The two plastic half shells of a robot's base meet beside each drive wheel, where there is no frame to screw them to. Design the support for the lower screw of that joint.

Measure inward from the plane where the shells' screw seats rest, and downward from the underside of the deck above.

- Deck: 4 mm steel, two holes for M4 screws from above, 11 mm apart and 18.8 mm inward.
- Shell screw: M4, level, 120 mm down, midway between those holes.
- Floor plate: its edge, 40 mm wide, lies 4 mm inward, from 146 to 151 mm down. It can back the part but has no holes there.
- Tyre: side face 21.8 mm inward; its tread begins 30.8 mm inward and rises to 9 mm below the deck.
- A foot or suitcase may push inward at the screw with 200 N.
- Quantity: 4,000 a year.

Only the deck offers screws, so the part hangs from it: a short flange under the deck, and an upright that runs down past the wheel. The upright reaches 151 mm down, where the floor plate's edge backs it. An inward push is then carried at both ends.

With 200 N at the shell screw, 26 to 31 mm above that backing, the bending moment is about 4.5 N m. A strip 22 × 4 mm, less its 4 mm threaded hole, sees some 95 MPa, well inside S235. Hanging free, it would take about 24 N m and yield.

The 4 mm thickness also fills the gap to the plate's edge and gives M4 threads enough length without nuts. The flange ends 24.8 mm inward, outboard of the tread, and the risen tyre stays 5 mm below it. It is laser cut, tapped, bent once and zinc plated.

The model, in CadQuery:

```python
"""Seam strip. Hangs outside the left wheel and takes the lower seam screw.

Drawn in its place on the robot: y runs left from the robot's middle, and z up from the floor.
The plane of the shells' screw seats is at y = 206.8, and the deck's underside at z = 187.
"""

import cadquery as cq

SEAM_SCREW_Z = (67, 211)
SEAM_BACK_Y = 206.8
PLATE_Z = 36
DECK_Z = 187
DECK_T = 4

STRIP_Y, STRIP_HOLES = 182, [(5.5, 188), (-5.5, 188)]  # the strip's flange begins outboard of the tread
TAB_W = 22

y, z = SEAM_BACK_Y - DECK_T, DECK_Z - DECK_T
strip = (
    cq.Workplane("YZ")
    .polyline([
        (STRIP_Y, DECK_Z),
        (SEAM_BACK_Y, DECK_Z),
        (SEAM_BACK_Y, PLATE_Z),
        (y, PLATE_Z),
        (y, z),
        (STRIP_Y, z),
    ])
    .close()
    .extrude(TAB_W / 2, both=True)
    .edges(cq.selectors.NearestToPointSelector((0, SEAM_BACK_Y, DECK_Z)))
    .fillet(2 * DECK_T)
    .edges(cq.selectors.NearestToPointSelector((0, y, z)))
    .fillet(DECK_T)
)

deck_holes = (
    cq.Workplane("XY", origin=(0, 0, DECK_Z))
    .pushPoints(STRIP_HOLES)
    .circle(4 / 2)
    .extrude(-DECK_T)
)
seam_hole = (
    cq.Workplane("XZ", origin=(0, SEAM_BACK_Y, SEAM_SCREW_Z[0]))
    .circle(4 / 2)
    .extrude(DECK_T)
)

result = strip.cut(deck_holes).cut(seam_hole)
```
